The operator steers the gripper by a tube handle in front of it, and one of these on each side ties the handle to the housing. The handle's uprights are 22.2 mm tube. Measured back from an upright's axis, a flat bolted tab begins at 115 mm and ends at 195 mm. The tab's outer face lies 11.1 mm inside the upright's axis. The joint is 197 mm below the handle's top bar.

Steering takes some 30 N, but people lean on things: allow 300 N on the top bar, in any direction, shared by both sides. Hands and sleeves pass here, so no sharp ends. It will be painted with the handle. Quantity: 600 a year.

The handle's own tube, 22.2 × 1.5 mm in S235, is strong enough and saves a second stock size. The stay is bent most where the tab begins, 115 mm behind the top bar and 197 mm below it, by a push square to the line between them. Half of the 300 N then gives 150 × √(0.115² + 0.197²) = 34 N·m. On 474 mm³ that is 72 MPa, against 235 at yield. A sideways push bends and twists the stay, but comes to no more than 65 MPa.

Because the tube's radius equals the tab's offset of 11.1 mm, a straight stay touches the tab along its length and needs no bend. It can be welded there over the full 80 mm.

The front end is notched to the upright's own diameter, so it fits closely round it for the weld. The notch's tips stop 4 mm short of the upright's axis, where they would run out to feather edges. The back end is sawn square at 195 mm, level with the tab's end, and left open for a rubber plug.

CAD program (build123d, mm):

```python
"""Handle stay."""

from build123d import *

HANDLE_D = 22.225
HANDLE_WALL = 1.5
HANDLE_Y = -240
STAY_END = -45
COPE_SHORT = 4


def coped_tube(start, end, copes):
    """Handle tube along x, notched for upright tubes of its own size at the copes."""
    with BuildPart() as part:
        with BuildSketch(Plane.YZ.offset(start)):
            Circle(HANDLE_D / 2)
            Circle(HANDLE_D / 2 - HANDLE_WALL, mode=Mode.SUBTRACT)
        extrude(amount=end - start)
        with Locations(*[(x, 0) for x in copes]):
            Hole(HANDLE_D / 2)
    return part.part


STAY = (COPE_SHORT, STAY_END - HANDLE_Y, (0,))

result = coped_tube(*STAY)
```
